Please design the ring-shaped body of a necklace clasp; we need 300 a year. It guides a sprung bolt that closes an opening in the ring.

Angles run round the ring's centre from the mouth where the bolt comes out.
- Bolt: 2.0 mm rod curved to 5.7 mm centre-line radius, 116° long from tip to tail. Its tip moves from -45° (shut) to 0° (open), and must sit in the body when shut.
- Knob: its 1.5 mm neck stands radially outward from the bolt, at 18.5° shut and 63.5° open. The body stops it at both ends.
- Spring: 1.9 mm outside, behind the bolt, pushing up to 3.6 N on a 1.0 mm cross pin centred at 231°. The pin enters from the underside, square to the ring.
- Outside: collars of 2.9 mm bore and connector eyes of 3.3 mm bore slide on.

Amulet loops of 2.5 mm wire must pass the opening. Two connectors pull the ring apart with 27 N. It's worn on skin, and no dies will be cut.

The bolt has to slide inside and the collars outside, so the body is a tube bent to a C: 316 stainless, 2.8 mm outside with a 0.3 mm wall. The 2.2 mm bore leaves the bolt 0.2 mm of play, because a tube bent to two diameters doesn't stay truly round.

The tube is annealed, filled, coiled on a mandrel and then cut. The opening has parallel faces 3.1 mm apart, which passes the 2.5 mm wire and leaves 1.2 mm of the shut bolt inside the far mouth on the centre line.

A ring made flat from the start couldn't take its bolt: 116° of stiff rod has to go in at the mouth, and the tube beyond the 33° opening would stand in its way. So the body is left as coiled, at 2.8 mm pitch, which lifts that tube clear of the 2.0 mm rod. Once the bolt is in, the first 120° from the mouth are clamped, so that the bolt's guide isn't bent again, and the tube behind them is trued flat. The program draws the body in this finished state.

A 1.6 mm slot in the outer rim guides the knob's neck. Its round ends are placed so that the neck touches them at 18.5° and 63.5°. The pin's 1.05 mm hole goes through the underside only, so the far wall backs the pin.

At 27 N the back of the C sees 27 x 5.7 / 1.33 = 115 MPa in bending, which the tight curve raises by 18% at the inner rim, plus 11 MPa of direct tension: about 147 MPa, below annealed yield of about 205.

CAD program (CadQuery, mm):

```python
"""Clasp body."""

from math import asin, degrees
import cadquery as cq

RING_R, TUBE_D, GAP_W = 5.7, 2.8, 3.1  # the gap's two faces are parallel
GAP = degrees(asin(GAP_W / RING_R))  # on the centre line
WALL = 0.3
PLAY = 0.1
BORE = TUBE_D - 2 * WALL
KNOB_AT = 18.5
STROKE = 45
TAIL = 71
NECK_D = 1.5
SLOT_W = NECK_D + PLAY
SPRING_ARC = 155
ABUTMENT_D = 1.0
ABUTMENT_HOLE = 1.05
SPRING_END = TAIL + SPRING_ARC
ABUTMENT_AT = SPRING_END + degrees(ABUTMENT_D / 2 / RING_R)
SLOT_INSET = degrees(PLAY / 2 / (RING_R + BORE / 2))
SLOT_ENDS = (KNOB_AT + SLOT_INSET, KNOB_AT + STROKE - SLOT_INSET)  # the knob's neck meets them: the bolt's two stops


def slot_and_gap():
    cuts = (
        cq.Workplane("XZ")
        .moveTo(RING_R + TUBE_D / 2, 0)
        .rect(TUBE_D, SLOT_W)
        .revolve(SLOT_ENDS[1] - SLOT_ENDS[0], (0, 0), (0, 1))
        .rotate((0, 0, 0), (0, 0, 1), SLOT_ENDS[0])
    )
    end = cq.Workplane("YZ", origin=(RING_R, 0, 0)).circle(SLOT_W / 2).extrude(TUBE_D)
    for angle in SLOT_ENDS:
        cuts = cuts.union(end.rotate((0, 0, 0), (0, 0, 1), angle))
    gap = (
        cq.Workplane("XY")
        .box(2 * RING_R, GAP_W, 2 * RING_R, centered=(False, False, True))
        .translate((0, -GAP_W, 0))
    )
    return cuts.union(gap)


cuts = slot_and_gap()
abutment_hole = (
    cq.Workplane("XY")
    .moveTo(RING_R, 0)
    .circle(ABUTMENT_HOLE / 2)
    .extrude(-TUBE_D)
    .rotate((0, 0, 0), (0, 0, 1), ABUTMENT_AT)
)
# Drawn as trued flat; until the bolt is in, the body stays as coiled, at 2.8 mm pitch
body = (
    cq.Workplane("XZ")
    .moveTo(RING_R, 0)
    .circle(TUBE_D / 2)
    .circle(BORE / 2)
    .revolve(360 - GAP / 2, (0, 0), (0, 1))
    .cut(cuts)
    .cut(abutment_hole)
)

result = body
```
